Beginners change the 16 g cell of a toy quadcopter by hand, through an opening in the belly of 26.4 x 54 mm, and this door closes it and carries the cell. Measured from the body's centre and seam, the belly lies at z = -12.4; at the rear, open hooks just outside both long sides take hinge pins of up to 2.2 mm at y = 24.9, z = -10.5, under a throat of 1.8 mm; at the front, the opening's wall ends in a rim at y = -27, z = -7.5, with free room above it up to z = 1 and 5 mm inward. The door must open past 90° with a fingernail, may travel 0.45 mm beyond shut before it meets stops, and has to hold the cell, lightly pressed by foam, through landings at five times its weight.

No tool and no loose parts means that hinge and latch are moulded on. ABS is springy enough for both. The plate is 1 mm thick and 26 x 53.6 mm, with 0.2 mm of gap all round. Pins of 2 mm stand out 1.5 mm at each side, and they pass the 1.8 mm throat only when forced. A wedge behind the cell stiffens the hinge end.

The latch has a barb that reaches 0.5 mm over the rim. If only its 6.6 mm outer leg bent, the strain would be 1.5 x 1.2 x 0.5 / 6.6², or 2%, at every opening. So I fold the spring into a U: a second, longer leg of 1.2 mm bends too. It is 14 mm wide and should free at about 3 N, which is to be tested. A tab stands 1 mm below the belly for the nail. The 0.45 mm of overtravel lets the barb spring over the rim.

The part in CadQuery (millimetres):

```python
"""Battery hatch."""

import cadquery as cq

WALL = 0.9
BAY_X = 13.2
BAY_Y = 27
BAY_Z = -12.4
BAY_TOP = -7.5
HATCH, HATCH_GAP, PIP_D, KNUCKLE_R = 1, 0.2, 2, 1.9
HINGE_Y, HINGE_Z = BAY_Y - HATCH_GAP - KNUCKLE_R, BAY_Z + KNUCKLE_R
LATCH_HALF = 7
LATCH_TOP = 0.4
LATCH_WALL = 1.2
LATCH_GAP = 2.1
LATCH_LEAN = 1.1
BARB = 0.5
TAB = 1  # below the belly; it frees the latch at 3 N, or more while the pad presses the cell
LATCH_FACE = -BAY_Y + HATCH_GAP
LATCH_BACK = LATCH_FACE + 2 * LATCH_WALL + LATCH_GAP
CELL_LENGTH = 42
CELL_Y = -1.1
CELL_Z, CELL_END = BAY_Z + HATCH, CELL_Y + CELL_LENGTH / 2

half, catch = BAY_X - HATCH_GAP, BAY_TOP + 0.05
hatch = (
    cq.Workplane("YZ")
    .moveTo(LATCH_FACE, BAY_Z)
    .lineTo(HINGE_Y, BAY_Z)
    .tangentArcPoint((HINGE_Y + KNUCKLE_R, HINGE_Z), relative=False)
    .lineTo(CELL_END + 2, HINGE_Z)  # stiffens the hinge
    .lineTo(CELL_END + 0.2, CELL_Z)
    .lineTo(LATCH_FACE, CELL_Z)
    .close()
    .extrude(half, both=True)
)
hatch = hatch.cut(
    cq.Workplane("XY", origin=(0, LATCH_FACE, BAY_Z))
    .box(2 * LATCH_HALF + 2.6, 2 * (LATCH_WALL + LATCH_GAP + 0.1), HATCH, centered=(True, True, False))
)
for side in (-1, 1):
    hinge = cq.Workplane("YZ", origin=(side * half, HINGE_Y, HINGE_Z))
    hatch = hatch.union(hinge.rect(2.6, 2.6).extrude(-side * 1.4).edges("|X").fillet(0.6))
    hatch = hatch.union(hinge.circle(PIP_D / 2).extrude(side * 1.5))

# U-spring latch: a barb with a lead-in over the bay's rim, and a tab for the thumb nail
knee, inner, under = LATCH_FACE + LATCH_LEAN, LATCH_BACK - LATCH_WALL, LATCH_TOP - LATCH_WALL
latch = (
    cq.Workplane("YZ")
    .polyline([
        (LATCH_FACE + 0.05, BAY_Z - TAB), (LATCH_FACE + WALL - 0.05, BAY_Z - TAB),
        (LATCH_FACE + LATCH_WALL + 0.05, catch + 1), (knee + LATCH_WALL - 0.1, under),
        (inner - 0.12, under), (inner, BAY_Z), (LATCH_BACK, BAY_Z), (LATCH_BACK - 0.12, LATCH_TOP - 0.4),
        (LATCH_BACK - 0.6, LATCH_TOP), (knee + 0.4, LATCH_TOP), (knee, LATCH_TOP - 0.4), (LATCH_FACE + 0.2, catch + 2.2),
        (-BAY_Y - BARB, catch + 0.4), (-BAY_Y - BARB, catch), (LATCH_FACE - 0.02, catch),
    ])
    .close()
    .extrude(LATCH_HALF, both=True)
)

result = hatch.union(latch)
```
